We need the rear half of a pipette's handle, split at y = 0: 20,000 a year, wiped with ethanol and at most 25 mm deep. With z from the lower end, it closes on the front half's lip, standing to y 1.2, and on its bosses for 1.7x8 mm screws at x ±9, z 19.5 and x ±10, z 94.5; together they hold the drive's 2 mm ears, x ±11.3 and y ±4, from z 31 and 41, against 30 N upward, and its 11.6 mm tube at z 19.5, where a 7.2 mm finger slides behind it and must not turn. It clears a 20 mm collar below and a motor cup reaching y 17.6 at z 80, backs a cell tray's ears at y 1.2, z 69 and 85, carries a cap at z 100, whose 1.6 mm tabs lie between the halves at the two upper screws, up to y 1.2, and lets in a micro-USB plug, grip 10.6x8.5 mm, at z 92.7.

This half closes the handle, so it has to reach the front half's screw bosses and back whatever lies loose in the seam. It is moulded in PC-ABS with a 2.2 mm wall, whose inside clears the motor cup by about 0.6 mm.

The screw heads sit at the bottom of wells, at y 3.2. From there an 8 mm screw still runs 6 mm past the lip's plane at the lower bosses; from the outer skin it would not reach the front half at all. A rebate 1.2 mm deep takes the lip and leaves 1.1 mm of skin outside it.

At z 19.5 two ribs, 1 mm thick, hold the tube. They start 4 mm from the middle, so they also flank the finger with about 0.4 mm on each side and stop it from turning.

The plug's grip enters a recess of 11.6 x 9.2 mm. The back flares there, and near the recess's top the plain wall would be cut to almost nothing, so a pad behind it keeps 0.9 mm.

The part in FreeCAD (millimetres):

```python
"""Rear shell."""

import math
import FreeCAD as App
import Part
from FreeCAD import Vector

DRAFT = 0.6
TOP = 100
WALL = 2.2
PANE = 1.1
COLLAR_HOLE = 20.5
LIP, LIP_FROM = 1.2, 13
ROWS = [  # level, half width, then depth and fullness in front of the seam and behind it
    (-1, 11.9, (14.5, 3), (17.6, 2.8)), (14, 12.2, (16, 3.4), (18.3, 2.8)), (29, 13, (17.3, 3.8), (19, 2.8)), (44, 14.1, (18.2, 4), (19.8, 2.8)),
    (58, 14.9, (18.6, 4), (20.4, 2.8)), (71, 14.8, (18.6, 4), (20.5, 2.8)), (81, 14.4, (18.4, 4), (20.4, 2.8)), (89, 14.1, (18.2, 3.8), (20.3, 2.8)),
    (94, 14.4, (18.4, 3.4), (20.5, 2.8)), (97.5, 15.4, (19.2, 3), (21.2, 2.7)), (101, 17.6, (20.8, 2.5), (22.8, 2.5))]
SADDLE_Z, TAB_Z = 19.5, 94.5
CASE_SCREWS = [(s * x, z) for s in (-1, 1) for x, z in ((9, SADDLE_Z), (10, TAB_Z))]
CLEAR_D = 2
CASE_SEAT = 3.2
USB_Z, USB_FACE, USB_GRIP = 92.7, 19, (11.6, 9.2)  # micro-USB B, whose plug's grip is 10.6 x 8.5 at most
BAY_EARS = (69, 85)
BAY_EAR_X = 12.3
RISE = 14
BEARING_W = 3
NUT_MIDDLE = 4
HEAD_Z = 6.5
HEAD_L = 11
NUT_Z = HEAD_Z + HEAD_L + RISE + 0.5
NUT_L = 2 * BEARING_W + NUT_MIDDLE
PLATE_T = 2
TRAY_Z = NUT_Z - 1
PLATE_Z = NUT_Z + NUT_L - 1
EAR_X = 11.3
EAR_Y = 4
SLIDE_Z = 0.5
SLIDE_THREAD = 10
NOSE_Z = -14.5
NOSE_D = 11
NOSE_THREAD = 7


def block(xs, ys, zs):
    (x0, x1), (y0, y1), (z0, z1) = sorted(xs), sorted(ys), sorted(zs)
    return Part.makeBox(x1 - x0, y1 - y0, z1 - z0, Vector(x0, y0, z0))


def polar(r, degrees):
    return r * math.cos(math.radians(degrees)), r * math.sin(math.radians(degrees))


def rectangle(x, y, z, w, h):
    """An upright rectangle, centred on the point."""
    corners = [Vector(x + i * w / 2, y, z + k * h / 2) for i, k in ((-1, -1), (1, -1), (1, 1), (-1, 1))]
    return Part.makePolygon(corners + corners[:1])


def rounded(x, y, z, w, h, d):
    """An upright rectangle with corners of diameter d."""
    r, arcs, edges = d / 2, [], []
    for turn, (i, k) in enumerate(((1, 1), (-1, 1), (-1, -1), (1, -1))):
        rim = [polar(r, 90 * turn + angle) for angle in (0, 45, 90)]
        arcs.append([Vector(x + i * (w / 2 - r) + c, y, z + k * (h / 2 - r) + s) for c, s in rim])
    for turn, arc in enumerate(arcs):
        edges += [Part.Arc(*arc).toShape(), Part.makeLine(arc[2], arcs[(turn + 1) % 4][0])]
    return Part.Wire(edges)


def slot(x, y, z, w, h):
    """An upright slot, w long over its round ends."""
    a, r = (w - h) / 2, h / 2
    p1, p2 = Vector(x - a, y, z + r), Vector(x + a, y, z + r)
    p3, p4 = Vector(x + a, y, z - r), Vector(x - a, y, z - r)
    return Part.Wire([
        Part.makeLine(p1, p2), Part.Arc(p2, Vector(x + a + r, y, z), p3).toShape(),
        Part.makeLine(p3, p4), Part.Arc(p4, Vector(x - a - r, y, z), p1).toShape()])


def drafted(section, x, y, z, size, length, angle=DRAFT):
    """A prism along Y that widens away from its section at y."""
    grow = 2 * abs(length) * math.tan(math.radians(angle))
    return Part.makeLoft([section(x, y, z, *size), section(x, y + length, z, *(v + grow for v in size))], True, True)


def outline(z, half, deep, n, side, past=0):
    """Half of the handle's section, closed; it leans in from the seam, for draft."""
    lean, points = math.tan(math.radians(1.5)), []
    for k in range(17):
        c, s = polar(1, 180 * k / 16)
        r = (abs(c) ** n + abs(s) ** n) ** (-1 / n)
        depth = (deep + past) * r * s
        points.append(Vector((half - lean * depth) * r * c, side * (depth - past), z))
    step = (points[1] - points[0]).Length
    start, end = [Vector(-lean, way * side, 0) * step for way in (1, -1)]
    # poles of the cubic spline through the points, with these end tangents
    poles = [points[0], points[0] + start * (1 / 3), *points[1:-1], points[-1] - end * (1 / 3), points[-1]]
    for _ in range(40):
        for k in range(1, 16):
            a = 1 / 4 if k == 1 else 1 / 6
            b = 1 / 4 if k == 15 else 1 / 6
            poles[k + 1] = (points[k] - poles[k] * a - poles[k + 2] * b) * (1 / (1 - a - b))
    curve = Part.BSplineCurve()
    curve.buildFromPolesMultsKnots(poles, [4] + [1] * 15 + [4], [float(k) for k in range(17)], False, 3)
    return Part.Wire([curve.toShape(), Part.makeLine(points[-1], points[0])])


def body(side, wall=0, past=0):
    """The front (-1) or rear (1) half of the handle, less a wall, reaching past the seam."""
    wires = [outline(z, half - wall, halves[side > 0][0] - wall, halves[side > 0][1], side, past) for z, half, *halves in ROWS]
    return Part.makeLoft(wires, True, False, False, 8)


def ends(low, high):
    """The room between two levels, which close in away from the seam, for draft."""
    fall = 30 * math.tan(math.radians(DRAFT))
    points = [(0, low), (30, low + fall), (30, high - fall), (0, high), (-30, high - fall), (-30, low + fall), (0, low)]
    return Part.Face(Part.makePolygon([Vector(-30, y, z) for y, z in points])).extrude(Vector(60, 0, 0))


def tube_r(z):
    return NOSE_D / 2 + (z - NOSE_Z - NOSE_THREAD) * math.tan(math.radians(DRAFT))


def outside(side):
    part = body(side).common(ends(0, TOP))
    bottom = min(part.Faces, key=lambda face: face.CenterOfMass.z)
    return part.makeFillet(0.7, [max(bottom.Edges, key=lambda edge: edge.Length)])


def shell_room(side):
    """The hollow of a shell, less its screw bosses, saddle and the pads that grip drive and cell tray."""
    room = body(side, WALL, 2).common(ends(WALL, TOP + 5))
    y, length = -2.5 * side, 25 * side
    boss = 5.4 if side > 0 else 3.6
    pads = [drafted(slot, x + math.copysign(3, x), y, z, (6 + boss, boss), length) for x, z in CASE_SCREWS]
    pads += [drafted(rectangle, x, y, SADDLE_Z, (12, 1), length) for x in (-10, 10)]
    for x, levels in ((EAR_X + 2, (TRAY_Z + PLATE_T / 2, PLATE_Z + PLATE_T / 2)), (BAY_EAR_X + 2.25, BAY_EARS)):
        pads += [drafted(rectangle, s * x, y, z, (6, PLATE_T + 2.2), length) for s in (-1, 1) for z in levels]
    return room.cut(pads)


def drive_seats(side):
    """What a shell leaves free for the collar, the chassis tube and the ears of its tray and of the motor plate."""
    seats = [
        Part.makeCylinder(COLLAR_HOLE / 2, SLIDE_Z + SLIDE_THREAD + 3, Vector(0, 0, -1)),
        Part.makeCone(tube_r(SADDLE_Z - 1.5), tube_r(SADDLE_Z + 1.5), 3, Vector(0, 0, SADDLE_Z - 1.5))]
    for z, play in ((TRAY_Z, -0.04), (PLATE_Z, 0.3)):
        seats.append(drafted(rectangle, 0, side * EAR_Y, z + PLATE_T / 2, (2 * EAR_X, PLATE_T + play), -side * 2 * EAR_Y))
    return seats


wide, high = USB_GRIP[0] / 2 + 1, USB_GRIP[1] / 2 + 0.9
room = shell_room(1)
room = room.cut(block((-wide, wide), (USB_FACE - 0.9, 25), (USB_Z - high, USB_Z + high)))  # backs the plug's recess

part = outside(1)
part = part.cut(body(1, PANE, 1).common(block((-20, 20), (-1, LIP), (LIP_FROM - 0.2, TOP + 1))))  # rebate
part = part.cut(room)
for seat in drive_seats(1):
    part = part.cut(seat)

back = Vector(0, 1, 0)
seat_r = 1.7 + 20 * math.tan(math.radians(DRAFT))
for x, z in CASE_SCREWS:
    part = part.cut(Part.makeCylinder(CLEAR_D / 2, 25, Vector(x, 0, z), back))
    part = part.cut(Part.makeCone(1.7, seat_r, 20, Vector(x, CASE_SEAT, z), back))
part = part.cut(Part.Face(rounded(0, 0, USB_Z, 8.6, 3.6, 1.6)).extrude(back * 25))
part = part.cut(drafted(rounded, 0, USB_FACE, USB_Z, (*USB_GRIP, 2), 5, 3))  # room for the plug's grip

result = part
Part.show(result)
```
